One end of a 20 kg meat grinder is lifted by this part while the other hand supports the opposite end; at worst it takes the whole weight, about 200 N, doubled by a jerk. It stands on the flat top of the housing, 1.5 mm stainless sheet with two 5.5 mm holes 96 mm apart, and the underside of the sheet can be reached during assembly. Four fingers must fit under it, and kitchen staff wipe it with wet, greasy cloths. Yearly need: 1,500.

I bend it from one 10 mm round bar of 304 stainless, which has no joints to trap fat. With 400 N in the middle of the 96 mm span, taken as simply supported, the moment is 9.6 N m. On a section modulus of 98 mm³ that is 98 MPa, about half the yield of 304.

The bar's centre line stands 32 mm above the sheet, so 27 mm stay clear for the fingers, and 86 mm between the legs. Both bends have a 12 mm centre-line radius. Each foot is cut square and tapped M5 in a hole 14 mm deep, so that screws from inside the housing hold it and nothing shows on top.

The part in CadQuery (millimetres):

```python
"""Handle."""

import cadquery as cq

HANDLE_SPAN = 96
HANDLE_H = 32
HANDLE_D = 10
HANDLE_R = 12
HANDLE_TAP = 14

feet = [(0, side * HANDLE_SPAN / 2) for side in (-1, 1)]
path = (
    cq.Workplane("YZ")
    .moveTo(-HANDLE_SPAN / 2, 0)
    .lineTo(-HANDLE_SPAN / 2, HANDLE_H - HANDLE_R)
    .tangentArcPoint((-HANDLE_SPAN / 2 + HANDLE_R, HANDLE_H), relative=False)
    .lineTo(HANDLE_SPAN / 2 - HANDLE_R, HANDLE_H)
    .tangentArcPoint((HANDLE_SPAN / 2, HANDLE_H - HANDLE_R), relative=False)
    .lineTo(HANDLE_SPAN / 2, 0)
)
handle = cq.Workplane("XY").pushPoints(feet[:1]).circle(HANDLE_D / 2).sweep(path)
taps = cq.Workplane("XY").pushPoints(feet).circle(2.5).extrude(HANDLE_TAP)  # M5

result = handle.cut(taps)
```
